- Links an air piston to three lever tails in a gripper, moving 5.1 mm. Datum: the middle of the tails' 5 mm groove, on the axis.
- Tails: three at 120°, 6 mm wide, round ends 4.92 mm across, centred 3.9 to 4.1 mm off the axis. Their tips come within 2.88 mm of it.
- In front, a separate flat disc closes the groove at +2.5 mm, held by an M3 screw that enters 5 mm.
- Behind, the rod ends 18.55 mm from the datum in the piston's 9.97 mm seat. An M5 bolt enters 6.8 mm.
- Guide: a 9.975 mm anodised bore, with a nitrile O-ring halfway along.
- Loads: 424 N push, 377 N pull, possibly all at one tail.
- Air at 0.6 MPa reaches the piston end and must not pass through.
- 500 needed yearly.

A rod that slides in a seal and takes lever tails on its shoulder has to be hard and rust-free. Stainless 420 gives both. It is turned from bar, induction hardened on shank and shoulder, ground to 9.94 mm and passivated. That leaves 0.035 mm of play in the guide.

The neck is 5.4 mm across, which clears the tails' tips by 0.18 mm at the ends of the stroke. When one tail pulls with 377 N, 4.1 mm off the axis, the neck bends under 1.55 N m. With the M3 thread inside it, that is about 110 MPa, and the direct pull adds 24 MPa. A 0.5 mm fillet eases the corner at the shoulder.

Both threads are blind: M3 is 6 mm deep in front and M5 8.5 mm deep behind. About 1.4 mm of solid metal remains between the drill points and keeps the air in. A slim taper at the shoulder leads the rod through its O-ring.

CAD program (build123d, mm):

```python
"""Piston rod. z = 0 is the middle of its neck"""

from math import radians, tan
from build123d import *

STROKE = 5.1
BREAK = 0.3  # small chamfers
ROD_PLAY = 0.06
DRILL_POINT = 140
M3 = 3
M3_PITCH = 0.5
M3_DRILL = 2.5
M5 = 5
M5_PITCH = 0.8
M5_DRILL = 4.2
RUN_OUT = 3  # pitches of drilled hole under a blind thread
MOUTH = 0.2  # countersink of the M5 thread, and the chamfer at the neck's front end
PIN_DEPTH = 19
BORE_FLOOR = 33.5
ROD_BORE = 10  # the guide before anodising, which closes it by 0.025
DRIVE_SLOT = 5
ROD_D = ROD_BORE - ROD_PLAY
SPOOL_NECK, SPOOL_GROOVE, SPOOL_ROOT = 5.4, DRIVE_SLOT, 0.5
SPOOL_DEPTH = PIN_DEPTH - STROKE / 2
ROD_THREAD, NECK_THREAD, ROD_LEAD = 8.5, 6, 0.8
ROD_SEAT = 1.5
ROD_END = BORE_FLOOR + ROD_SEAT


def point_length(d):
    """Length of a drill's cone."""
    return d / 2 / tan(radians(DRILL_POINT / 2))


def blind_hole(d, depth, drill, drill_depth, mouth=0.0):
    """A tapped or reamed hole from z = 0 downward, with the drilled hole under it and a chamfer at its mouth."""
    top = [(d / 2 + mouth, 0), (d / 2, -mouth)] if mouth else [(d / 2, 0)]
    with BuildPart(mode=Mode.PRIVATE) as hole:
        with BuildSketch(Plane.XZ):
            Polygon((0, 0), *top, (d / 2, -depth), (drill / 2, -depth), (drill / 2, -drill_depth), (0, -drill_depth - point_length(drill)), align=None)
        revolve(axis=Axis.Z)
    return hole.part


def m5_hole(depth):
    return blind_hole(M5, depth, M5_DRILL, depth + RUN_OUT * M5_PITCH, MOUTH)


wall, end = SPOOL_GROOVE / 2, SPOOL_DEPTH - ROD_END
with BuildPart() as rod:
    with BuildSketch(Plane.XZ) as profile:
        Polygon(
            (0, end), (ROD_D / 2 - BREAK, end), (ROD_D / 2, end + BREAK), (ROD_D / 2, -wall - ROD_LEAD),
            (ROD_D / 2 - BREAK, -wall), (SPOOL_NECK / 2, -wall), (SPOOL_NECK / 2, wall), (0, wall), align=None,
        )
        fillet(profile.vertices().sort_by_distance((SPOOL_NECK / 2, -wall, 0))[0], SPOOL_ROOT)
        chamfer(profile.vertices().sort_by_distance((SPOOL_NECK / 2, wall, 0))[0], MOUTH)
    revolve(axis=Axis.Z)

    # Blind threads for the cap's screw and the piston bolt; the wall between them keeps the air in
    with Locations((0, 0, wall)):
        add(blind_hole(M3, NECK_THREAD, M3_DRILL, NECK_THREAD + RUN_OUT * M3_PITCH), mode=Mode.SUBTRACT)
    with Locations((0, 0, end)):
        add(m5_hole(ROD_THREAD), rotation=(180, 0, 0), mode=Mode.SUBTRACT)

result = rod.part
```
